- Gives access to the cell that backs up a robot's encoders, without opening the base.
- It covers an opening 21 mm wide and 54 high in a 2 mm steel panel. Datum: the opening's centre.
- M3 clinch nuts sit in the panel at (±15.5, 0).
- A nylon clip with one M3 thread, on the opening's centre, holds the cell (14.5 mm across, 50 long, upright). Clip and cell should come out with this piece.
- To the left a connector's flange begins 29.5 mm from the centre.
- It carries about 20 g; indoor dust is the only exposure.
- Opened by a service fitter whenever the cell is changed. 1,500 a year.

A flat plate is enough. It is laser cut from 2 mm galvanised steel, like any small sheet part that must stay rust-free without paint.

At 40 × 62 mm it laps the opening by 4 mm above and below, and by 9.5 mm at the sides, where the two screws need the room. Their 3.4 mm holes are 31 mm apart. The left edge stays 9.5 mm from the connector's flange, so the door can be gripped and lifted off.

A third hole in the centre takes the clip's screw from outside. The clip hangs on the door's inner face, and the cell comes out with the door through the opening. The corners have a 3 mm radius, as the fitter handles them with bare hands.

CAD program (FreeCAD, mm):

```python
"""Battery door."""

import FreeCAD as App
import Part
from FreeCAD import Vector

CLEARANCE = {3: 3.4, 4: 4.5, 5: 5.5, 8: 9}
SHEET = 2
DOOR = (40, 62)
DOOR_PITCH = 31

door = Part.makeBox(DOOR[0], DOOR[1], SHEET, Vector(-DOOR[0] / 2, -DOOR[1] / 2, 0))
corners = [e for e in door.Edges if e.BoundBox.ZLength > SHEET / 2]
door = door.makeFillet(3, corners)

for x in (-DOOR_PITCH / 2, DOOR_PITCH / 2, 0):
    door = door.cut(Part.makeCylinder(CLEARANCE[3] / 2, SHEET, Vector(x, 0, 0)))

result = door
Part.show(result)
```
